One pole of a small two-pole breaker needs a handle that throws its spring over centre, resets its latch and seals its slot.

Datum: pivot axis, handle upright, x toward OFF, y outward, z across from the pole's middle.

- Pivot: two case pegs of 4.9 mm, one from each side wall, ending 6.4 mm from the middle. Walls 20.8 apart.
- Latch cradle, 12.4 wide, moves between the pegs. The contact arm's ears stick out of it, 13.2 across. Its axle sits in a 5.6 mm boss on each side wall, at x = -7, y = -4, which also ends 6.4 mm from the middle. A 2 mm cross pin at x = -8.6, y = 8.3 must push both its cheeks.
- Spring hook, 0.8 mm wire, up to 32 N, at x = -0.5, y = 16.3.
- Case: ceiling hollowed to radius 21.1; slot 13 wide, x = -7 to 7.9, top y = 26.
- Swing 9° each way, and 2° more toward OFF. Arc gas must not reach the slot.
- A tie joins two handles. It starts at y = 28.3 and is 9.2 high, with a socket 5.05 x 11 and 7.6 deep, its middle 0.6 mm from this pole's toward the other pole, and a 2 mm cross pin at y = 32.3.
- 50 N on the tie's top, perhaps all on one handle.
- 48,000 a year.

Arc gas is close by, so the handle is compression moulded in BMC; the holes are drilled afterwards.

Two legs, 3.1 mm thick at the shroud and 2.7 at the pivot, stand astride the cradle, 14.2 mm apart inside. At ON they pass the axle's bosses by 0.45 mm. They turn on the pegs in 5 mm bores and carry the 2 mm pin that pushes the cradle. Between them hangs a tab 2.2 mm thick with a 1.5 mm eye for the spring.

The shroud, radius 18.8 to 20.8 mm, runs 0.3 mm under the ceiling. It spans 34° to each side. With the handle leaning 11° at reset, 23° is left at the trailing side, and the slot's end there is at 19°. At ON the figures are 25° and 22°. So the slot stays covered throughout.

The grip is 5.7 x 12.4 mm. With 50 N on one handle at y = 37.5, its root sees 835 N·mm, or 13 MPa. A tang of 4.9 x 9.2 mm above it enters the tie and sees much the same stress.

CAD program (build123d, mm):

```python
"""Branch handle."""

from math import cos, radians, sin
from build123d import *

DRAFT = 0.5
SIDES = (-1, 1)


def turned(point, angle, about=(0, 0)):
    x, y, a = point[0] - about[0], point[1] - about[1], radians(angle)
    return about[0] + x * cos(a) - y * sin(a), about[1] + x * sin(a) + y * cos(a)


def polar(start, length, angle):
    return turned((start[0] + length, start[1]), angle, start)


def seen_from(origin, point):
    return point[0] - origin[0], point[1] - origin[1]


POLE_PITCH = 25.4
TIE_R = 28.3
TIE_PIN, TIE_PIN_Z = 2, 4
SLOT_W, GRIP_T = 13, 5.6
TANG_L = 7
TANG_W = 9.2
TANG_T = 4.8
POLE_WALL = 2.2
POLE_W = POLE_PITCH - 0.2  # leaves play between breakers that stand side by side
POLE_HALF = POLE_W / 2
POLE_FLOOR = POLE_HALF - POLE_WALL
HANDLE_AT, HANDLE_LEAN, SHROUD_R, SHROUD_T, SHROUD_ARC, HUB_D, LEG_T = (17, 34), 9, 18.8, 2, 34, 8.5, 3.1
HANDLE_EYE = -0.5, 16.3  # it leads toward ON, which puts 2.6 N on the contacts
HUB_BORE = 5
RESET_PEG_AT = polar(HANDLE_AT, 12, 127)
RESET_PEG_D = 2
HANDLE_EYE_D = 1.5


def outline(*corners):
    """A polygon; a corner (x, y, r) is rounded."""
    with BuildSketch() as sketch:
        Polygon(*[c[:2] for c in corners], align=None)
        for x, y, r in (c for c in corners if len(c) == 3):
            fillet(sketch.vertices().sort_by_distance((x, y, 0))[0], r)
    return sketch.sketch


def rect(x0, x1, y0, y1, r=0):
    with BuildSketch() as sketch:
        with Locations(((x0 + x1) / 2, (y0 + y1) / 2)):
            Rectangle(abs(x1 - x0), abs(y1 - y0))
        if r:
            fillet(sketch.vertices(), r)
    return sketch.sketch


def patch(wide, long, at=(0, 0), r=0):
    return rect(at[0] - wide / 2, at[0] + wide / 2, at[1] - long / 2, at[1] + long / 2, r)


def arch(inner, outer, half_angle, at=(0, 0)):
    """Part of a ring, astride the y axis."""
    with BuildSketch() as sketch:
        Circle(outer)
        Circle(inner, mode=Mode.SUBTRACT)
        Polygon((0, 0), *[polar((0, 0), 2 * outer, 90 + k * half_angle) for k in (-1, 0, 1)], align=None, mode=Mode.INTERSECT)
    return sketch.sketch.moved(Location(at))


def prism(sketch, start, end, plane=Plane.XY):
    """A sketch on a plane, extruded between two offsets from it."""
    with BuildPart() as part:
        with BuildSketch(plane.offset(start)):
            add(sketch)
        extrude(amount=end - start)
    return part.part


def across(sketch, width, plane=Plane.XY):
    return prism(sketch, -width / 2, width / 2, plane)


def drafted(sketch, start, end, draft=DRAFT, plane=Plane.XY):
    """As prism, true to size at the start and narrowing toward the end."""
    with BuildPart() as part:
        extrude(sketch, amount=abs(end - start), taper=draft)
    shape = part.part if end > start else part.part.mirror(Plane.XY)
    return shape.moved(plane.offset(start).location)


HANDLE_PIN = turned(seen_from(HANDLE_AT, RESET_PEG_AT), HANDLE_LEAN)
HANDLE_HOLES = [*[(d, place, side, LEG_T + 2) for d, place in ((HUB_BORE, (0, 0)), (RESET_PEG_D, HANDLE_PIN)) for side in SIDES],  # drill, place, side, depth
                (HANDLE_EYE_D, HANDLE_EYE, 1, 13), (TIE_PIN, (0, TIE_R + TIE_PIN_Z), 1, 17)]


def handle_moulding():
    """Upright, about its hubs. Its legs stand astride the cradle and carry the pin that resets it; the eye between them takes the spring."""
    crown, hub, half, (x, y) = SHROUD_R + SHROUD_T, HUB_D / 2, POLE_FLOOR - 0.2, HANDLE_EYE
    edge, upright = polar((0, 0), crown, 90 + SHROUD_ARC), Plane.XZ.reverse()
    leg = outline(edge, (edge[0] + 0.2, HANDLE_PIN[1] - 1.5, 3), (-hub / 2, -hub, 4), (hub, -hub, 4), (hub + 1, SHROUD_R + 0.5), (-5, SHROUD_R + 0.5))
    eye = outline((x - 2.4, SHROUD_R + 1), (x - 2.2, y - 2.4, 2), (x + 2.2, y - 2.4, 2), (x + 2.4, SHROUD_R + 1))
    with BuildPart() as handle:
        add([drafted(patch(2 * crown, t, (0, z)), crown, -crown, plane=upright) for t, z in ((LEG_T, LEG_T / 2 - half), (2.2, 0), (LEG_T, half - LEG_T / 2))])
        add(across(eye, 3) + [prism(leg, side * 3, side * POLE_HALF) for side in SIDES], mode=Mode.INTERSECT)
        add(across(arch(SHROUD_R, crown, SHROUD_ARC), POLE_W) & drafted(patch(2 * crown, 2 * half), crown, 0, plane=upright))
        add(drafted(patch(GRIP_T + 0.1, SLOT_W - 0.6), SHROUD_R + 1, TIE_R, plane=upright))
        add(drafted(patch(TANG_T + 0.1, TANG_W), TIE_R, TIE_R + TANG_L, plane=upright))
        fillet(handle.edges().group_by(Axis.Y)[-1], 0.5)
    return handle.part


with BuildPart() as handle:
    add(handle_moulding())
    for d, place, side, depth in HANDLE_HOLES:
        with Locations((*place, side * POLE_FLOOR)):
            Hole(d / 2, depth)

result = handle.part
```
